Chassis cheek of a floor-scrubbing robot, carrying its right drive wheel and electrical units. Datum: floor under the robot's middle, y aft, z up; inner face at x 176. Points are (y, z).

- Wheel axle, 16 mm with upright flats 14 apart: (130, 86). Torque 23 N m; load 740 N at x 219.
- Tenons 20 × 4 from the left: level at z 102, y −318, −278, 50, 180; upright at y 328, z 180, 250.
- Roof, z 278 to 282, with 20 mm slots at y −230, 300.
- Two 10 mm shafts pass at (−267, 144), (−302, 192).
- M6 screws: (−305, 134), (−100, 134).
- M4 screws for units: (191, 266), (57, 190), (−178, 198), (−286, 132), (−64, 266), (−120, 148), (−198, 268), (−238, 212), (38, 271), (18, 221), (273, 203), (259, 163).
- Cable bundles pass near (−22, 206), (250, 245).
- A brush deck moves below z 100 from y −250 to −35.

Damp; 1,500 a year.

The axle's flats set the thickness. Without the nut's friction, 23 N m bears on half of each 7.7 mm flat: 5,900 N over 3.9 × 6 mm, about 250 MPa. That is just above the yield of S235, so the nut's clamping must take a share. A 4 mm plate would see 380. So it is 6 mm mild steel.

It stays flat, and one laser cut gives the outline, the axle hole and all the slots. The hole is 14.2 mm across its flats. The slots have 0.3 mm of play on the tenons, so the other plates locate themselves before welding. Two tenons on the top edge do the same for the roof.

The lower edge drops to z 56 round the axle and rises to 118 over the brush deck. Holes of 14 mm let the link shafts through. The twelve unit holes are tapped M4, so nobody needs to reach a nut behind. Two windows of 54 × 116 and 76 × 54 mm pass the cables. The outline's edges are broken by 0.3 mm for the hands that work there, and the plate is powder coated after welding.

The model, in CadQuery:

```python
"""Right plate."""

import math
import cadquery as cq


def polar(radius, angle):
    return radius * math.cos(math.radians(angle)), radius * math.sin(math.radians(angle))


SIDES = (-1, 1)
EDGE_BREAK = 0.3  # on cut edges that a hand meets
CHASSIS_TOP = 282
THICK = 6
PLATE = 4
SIDE_X, FLOOR_Z = 176, 100
ROOF_Z = CHASSIS_TOP - PLATE
SIDE_PLATE = [(-338, 94, 3), (-258, 94, 3), (-250, 118, 8), (12, 118, 5), (12, 94, 5), (42, 94, 10), (90, 56, 15), (166, 56, 15), (204, 94, 10), (212, 118, 8), (280, 118, 5),
              (290, 146, 10), (336, 146, 3), (336, ROOF_Z), (-303, ROOF_Z), (-305, 222, 20), (-318, 180, 20), (-338, 135, 10)]
TENON_W, TENON_L, TENON_PLAY = 20, 3.5, 0.3  # the plates locate each other by tenons in slots
FLOOR_TENONS = (50, 180)
NOSE_TENONS = (-318, -278)
REAR_TENONS = (180, 250)
ROOF_TENONS = (-230, 300)
CABLE_WINDOWS = {"side": (54, 116, THICK), "rear": (76, 54, THICK)}  # their size, and the plate that their trim grips
SIDE_WINDOWS = [("side", -22, 206), ("rear", 250, 245)]
RUNNERS = [(-305, 134), (-100, 134)]
REAR_PLATE_Y = 330
WHEEL_D = 172
AXLE_Y, AXLE_D, AXLE_FLATS = 130, 16, 14  # the axle lies 100 behind the centre of mass with the recovery tank full
RIGHT_BAY = {"Wheel drive": ((124, 228), (150, 66, 32)), "Tool drive": ((-232, 165), (124, 56, 32)), "Breaker block": ((-92, 207), (72, 108, 34)), "Contactor": ((-218, 240), (56, 46, 44)),
             "Main switch": ((28, 246), (36, 40, 62)), "Charge relay": ((266, 183), (30, 30, 30))}
SHAFT_D = 10
GUIDE_HOLE = 6.4
BRUSH_Y = -118
LINK_L = 150
LINK_RISE = 15
LINK_ANGLE = math.degrees(math.asin(LINK_RISE / LINK_L))
CARRIER_PINS = [(BRUSH_Y, 159), (BRUSH_Y - 35, 207)]
LINK_PINS = [(y - polar(LINK_L, LINK_ANGLE)[0], z - LINK_RISE) for y, z in CARRIER_PINS]


def lengthwise(x):
    """Sketch in y and z; it extrudes to the right."""
    return cq.Workplane("YZ", origin=(x, 0, 0))


def unit_holes(unit):
    (u, v), (width, height, _) = unit
    return [(u + side * (width / 2 - 8), v + side * (height / 2 + 5)) for side in SIDES]


plate = lengthwise(SIDE_X).polyline([corner[:2] for corner in SIDE_PLATE]).close().extrude(THICK)
for y, z, *radius in SIDE_PLATE:
    if radius:
        corner = cq.selectors.NearestToPointSelector((SIDE_X + THICK / 2, y, z))
        plate = plate.edges("|X").edges(corner).fillet(radius[0])

tenons = lengthwise(SIDE_X).pushPoints([(y, ROOF_Z) for y in ROOF_TENONS]).rect(TENON_W, 2 * TENON_L).extrude(THICK)
plate = plate.union(tenons)
plate = plate.faces("<X or >X").edges().chamfer(EDGE_BREAK)

for kind, y, z in SIDE_WINDOWS:
    width, height, _ = CABLE_WINDOWS[kind]
    plate = plate.cut(lengthwise(SIDE_X).center(y, z).rect(width, height).extrude(THICK).edges("|X").fillet(8))

# the axle's flats take the motor's torque
axle = lengthwise(SIDE_X).center(AXLE_Y, WHEEL_D / 2).circle(AXLE_D / 2 + 0.15).extrude(THICK)
flats = lengthwise(SIDE_X).center(AXLE_Y, WHEEL_D / 2).rect(AXLE_FLATS + 0.2, 2 * AXLE_D).extrude(THICK)
plate = plate.cut(axle.intersect(flats))

floor_slots = [(y, FLOOR_Z + PLATE / 2) for y in FLOOR_TENONS + NOSE_TENONS]
rear_slots = [(REAR_PLATE_Y - PLATE / 2, z) for z in REAR_TENONS]
screws = [point for unit in RIGHT_BAY.values() for point in unit_holes(unit)]

plate = (
    plate.copyWorkplane(lengthwise(SIDE_X))
    .pushPoints(LINK_PINS)  # the link shafts go in through these
    .circle(SHAFT_D / 2 + 2)
    .cutBlind(THICK)
    .pushPoints(RUNNERS)
    .circle(GUIDE_HOLE / 2)
    .cutBlind(THICK)
    .pushPoints(floor_slots)
    .rect(TENON_W + TENON_PLAY, PLATE + TENON_PLAY)
    .cutBlind(THICK)
    .pushPoints(rear_slots)
    .rect(PLATE + TENON_PLAY, TENON_W + TENON_PLAY)
    .cutBlind(THICK)
    .pushPoints(screws)
    .circle(4 / 2)
    .cutBlind(THICK)
)

result = plate
```
